- Backbone of a hand-set projector zoom lens; 4,000 a year.
- Datum: its rear end, where the rear cell's flange lands. Distances run forward, angles clockwise from the top, seen from the front.
- Rear cell: M63 × 0.5 male thread at 2.4 to 5.2 mm, 63.34 mm pilot ahead of the flange.
- Four sliding cells, 61.2 mm across, each with three 3.96 mm rollers at 90°, 210° and 330°, travelling between 9.7 and 91.7 mm.
- A cam barrel, bore 66.5 mm, covers 0 to 99 mm and turns on the outside. A 2 mm washer stack (bore 66.6, outside 71.2) pushes it back with 27 N.
- Greased with 2 Pa s; keep the drag under 0.1 N m at 30°/s.
- Front cell: two-start helicoid at 107 to 115.5 mm, lead 4 mm, pitch diameter 63.2, 15° flanks; a 66.9 mm land; an O-ring (cord 1.5, groove floor 63.4) at 121 mm. Its stop screw's 3.8 mm head, at 128 mm, swings 150° about 180°.
- An M2 zoom stop screw stands at 210°, 105.5 mm.
- 5 N m on either stop; 100 N sideways at 99 mm.

The barrel has to guide, locate and thread on one axis, so it is turned from 6061-T6 tube, with journal, bores and helicoid in one chucking. It is black anodised against stray light.

Three straight slots, 4 mm wide and 86.7 mm long, serve all four cells. Outside, only two 5 mm lands of 66.4 mm diameter carry the cam barrel. The waist between them is 0.25 mm lower and stays dry: 10 mm of greased land at 0.05 mm gap drags with about 0.05 N m.

The head steps up to 71 mm and gives the washers their shoulder. It leaves 3.3 mm of wall for the zoom stop's thread, in the relief behind the helicoid.

At the front, a notch lets the focus stop swing 150°. The bore there is 67 mm, so the O-ring passes the notch's edges free. A 1.5 mm long cone behind the notch then squeezes it into the 66 mm bore. Thread reliefs give the tools their run-out.

CAD program (CadQuery, mm):

```python
"""Fixed barrel. z runs rearward from the lens's front face, so the brief's datum, the rear end, is at z = 151; x points to the top."""

from math import cos, radians, sin, tan
import cadquery as cq

THIRDS = (0, 120, 240)
CAM_START, CAM_SWEEP, SLOT_W = 18, 84, 4
CAMS = {
    "A": (84.11, 79.73, 75.86, 72.36, 69.39, 66.96, 64.98, 63.37, 62.08, 61.08, 60.30, 59.75, 59.35),  # keeps the image plane still
    "B": (93.4, 92.9, 91.6, 88.4, 81.3, 73.0, 68.0),
    "C": (131.9, 121.9, 110.8, 100.1, 90.7, 83.5, 78.6),
    "D": (141.3, 136.0, 130.0, 124.1, 118.7, 114.5, 111.6),
}
GUIDE_AT = 90
CAM_BORE_R = 33.25
CAM_REAR = 151
BARREL_FRONT, THRUST_Z, BARREL_REAR = 20.5, 50, CAM_REAR
HEAD_R, JOURNAL_R, BARREL_BORE_R = 35.5, CAM_BORE_R - 0.05, 30.75
JOURNAL_FRONT, JOURNAL_L, WAIST_R, WAIST_RAMP = THRUST_Z + 4, 5, JOURNAL_R - 0.25, 1  # the cam barrel runs on a greased land at each end; the waist between them stays dry
ENTRY_R, SEAL_BORE_R, SEAL_FRONT, LEAD_IN = 33.5, 33, 28.2, 1.5  # the O-ring passes the notch free, and meets a whole cone behind it
NUT_FRONT, NUT_REAR, NUT_RELIEF = 33.5, 43.5, 47.5
GUIDE_FRONT, GUIDE_REAR = min(CAMS["A"]) - 0.5, max(CAMS["D"]) + 0.2
CHAMFER = 0.3
END_THREAD_D = 63
LEAD, STARTS, HELIX_R, HELIX_Z = 4, 2, 31.6, 35.5
CREST, ROOT, ROOT_W, FLANK = 0.35, 0.45, 0.8, 15
STOP_AT, STOP_HEAD_D = 180, 3.8
FOCUS_SWEEP = 150
NOTCH_Z = 26.5
ZOOM_STOP_AT = GUIDE_AT + STOP_AT - CAM_START - CAM_SWEEP / 2
ZOOM_STOP_Z = 45.5
END_FRONT = 145.5
END_THREAD_REAR = 148.6
END_RELIEF = 1.1
PILOT_R = 31.7
M2 = 2


def section(points):
    """An outline in a plane through the axis: (r, z)."""
    return cq.Workplane("XZ").polyline(points).close()


def radial(angle, r, z):
    """A workplane at radius r whose own z points outward and whose x points rearward."""
    c, s = cos(radians(angle)), sin(radians(angle))
    return cq.Workplane(cq.Plane(origin=(r * c, r * s, z), xDir=(0, 0, 1), normal=(c, s, 0)))


def helicoid_grooves(side, z0, z1):
    """The grooves from z0 to z1 of the male (side 1) or female (side -1) helicoid."""
    pitch, depth = LEAD / STARTS, ROOT + CREST + 0.1
    root, mouth_w = HELIX_R - side * ROOT, ROOT_W + 2 * depth * tan(radians(FLANK))
    groove = section([(root, -ROOT_W / 2), (root + side * depth, -mouth_w / 2), (root + side * depth, mouth_w / 2), (root, ROOT_W / 2)])
    turn = groove.sweep(cq.Wire.makeHelix(LEAD, LEAD / STARTS, HELIX_R), isFrenet=True).val()
    first = HELIX_Z + (side < 0) * pitch / 2
    heights = [first + k * pitch for k in range(-5, 8) if z0 - pitch - 1 < first + k * pitch < z1 + 1]
    return cq.Workplane().newObject(
        [turn.moved(cq.Location((0, 0, z), (0, 0, 1), angle)) for z in heights for angle in range(0, 360, 360 // STARTS)]
    )


def notch(sweep_angle):
    """The corners of a notch that lets a stop screw's head swing through this angle."""
    corners = []
    for side, r in ((-1, 20), (-1, 80), (0, 80), (1, 80), (1, 20)):
        angle, y = radians(STOP_AT + side * sweep_angle / 2), side * STOP_HEAD_D / 2
        corners.append((r * cos(angle) - y * sin(angle), r * sin(angle) + y * cos(angle)))
    return corners


def barrel_outside():
    front, rear = JOURNAL_FRONT + JOURNAL_L, BARREL_REAR - JOURNAL_L
    waist = [(JOURNAL_R, front), (WAIST_R, front + WAIST_RAMP), (WAIST_R, rear - WAIST_RAMP), (JOURNAL_R, rear)]
    return [(HEAD_R - CHAMFER, BARREL_FRONT), (HEAD_R, BARREL_FRONT + CHAMFER), (HEAD_R, THRUST_Z), (JOURNAL_R - 0.05, THRUST_Z), (JOURNAL_R - 0.05, JOURNAL_FRONT),
            (JOURNAL_R, JOURNAL_FRONT), *waist, (JOURNAL_R, BARREL_REAR - CHAMFER), (JOURNAL_R - CHAMFER, BARREL_REAR)]


def barrel_inside():
    crest, relief, thread = HELIX_R - CREST, HELIX_R + ROOT + 0.15, END_THREAD_D / 2
    seal = [(ENTRY_R + CHAMFER, BARREL_FRONT), (ENTRY_R, BARREL_FRONT + CHAMFER), (ENTRY_R, SEAL_FRONT - LEAD_IN), (SEAL_BORE_R, SEAL_FRONT), (SEAL_BORE_R, NUT_FRONT)]
    nut = [(relief, NUT_FRONT), (crest, NUT_FRONT + relief - crest), (crest, NUT_REAR), (relief, NUT_REAR), (relief, NUT_RELIEF), (crest, NUT_RELIEF), (BARREL_BORE_R, THRUST_Z)]
    end = [(BARREL_BORE_R, END_FRONT - END_RELIEF), (thread + 0.1, END_FRONT - END_RELIEF), (thread + 0.1, END_FRONT), (thread, END_FRONT), (thread, END_THREAD_REAR + 0.2),
           (PILOT_R, END_THREAD_REAR + 0.4), (PILOT_R, BARREL_REAR - 0.2), (PILOT_R + 0.2, BARREL_REAR)]
    return seal + nut + end


barrel = section(barrel_outside() + barrel_inside()[::-1]).revolve(360, (0, 0, 0), (0, 1, 0))
barrel = barrel.cut(helicoid_grooves(-1, NUT_FRONT, NUT_REAR))
for third in THIRDS:
    guide = radial(GUIDE_AT + third, BARREL_BORE_R - 1, (GUIDE_FRONT + GUIDE_REAR) / 2)
    barrel = barrel.cut(guide.slot2D(GUIDE_REAR - GUIDE_FRONT + SLOT_W, SLOT_W).extrude(5))
barrel = barrel.cut(
    cq.Workplane("XY", origin=(0, 0, BARREL_FRONT)).polyline(notch(FOCUS_SWEEP)).close().extrude(NOTCH_Z - BARREL_FRONT)
)
barrel = barrel.cut(radial(ZOOM_STOP_AT, HEAD_R, ZOOM_STOP_Z).circle(M2 / 2).extrude(4, both=True))

result = barrel
```
